This cap closes the moving end of a vacuum interrupter. From its outer face as datum, counting inwards, the ceramic tube's end (66 mm inside, 80 mm outside) lies at 27.3 mm under a 0.3 mm soft copper ring. A thin bellows with a 34 mm cuff, 4 mm long and flared at its mouth to a 1.2 mm radius, must be sealed to the cap round the axis, from 1.2 mm inwards. A plastic guide enters from outside with a 31.25 mm spigot, 10 mm long, and a 41.2 mm foot; it may pass on 30 N·m. A collar 56 mm across stands on the outer face, and a shield with a 69.5 mm skirt slides in from the open end. The cap sees air pressure outside, vacuum inside and two furnace runs, up to 870 °C. Plan for 30,000 a year.

One drawn piece can serve ceramic, bellows and guide if its centre hole is plunged inwards into a neck. The neck is 33.9 mm outside, so the bellows' cuff slips over it with 0.1 mm for filler, and 31.5 mm inside, so the guide's spigot enters with room for adhesive. It stands 4 mm above the inner floor, the length of the cuff. The hole's outer edge is rounded to 2.4 mm, as the plunging needs, and this also leads the guide in.

The rest is a cup of 1.2 mm 304L, 72 mm across and 27 mm high, whose rim stands on the copper ring. Its 6 mm corner leaves 60 mm of flat outside for the collar, and its 69.6 mm bore takes the shield's skirt.

The steel is non-magnetic beside the current. It is electropolished for vacuum and high voltage, then nickel-plated so that filler wets it.

CAD program (OpenSCAD, mm):

```openscad
// Moving cap.

$fn = 192;

BRAZE_GAP = 0.1;  // on the diameter
CAP_D = 72;
MOVING_CAP_H = 27;
CAP_R = 6;
CAP_T = 1.2;
BELLOWS_BORE = 34;
CUFF_H = 4;
CUFF_SEAT_D = BELLOWS_BORE - BRAZE_GAP;
CAP_HOLE = CUFF_SEAT_D - 2 * CAP_T;

// Points of an arc about c, from angle a0 to a1.
function arc(c, r, a0, a1, n = 24) =
    [for (i = [0 : n]) let (a = a0 + (a1 - a0) * i / n) c + r * [cos(a), sin(a)]];

// Each bend has one centre for both faces of the sheet.
rim_bend = [CAP_D / 2 - CAP_R, CAP_R];
neck_bend = [CAP_HOLE / 2 + 2 * CAP_T, 2 * CAP_T];

rotate_extrude()
    polygon(concat(
        // outside of the cup
        arc(neck_bend, 2 * CAP_T, 180, 270),
        arc(rim_bend, CAP_R, 270, 360),
        [[CAP_D / 2, MOVING_CAP_H], [CAP_D / 2 - CAP_T, MOVING_CAP_H]],
        // inside of the cup
        arc(rim_bend, CAP_R - CAP_T, 360, 270),
        arc(neck_bend, CAP_T, 270, 180),
        // a neck: the bellows' cuff goes over it, the guide into it
        [[CUFF_SEAT_D / 2, CAP_T + CUFF_H], [CAP_HOLE / 2, CAP_T + CUFF_H]]
    ));
```
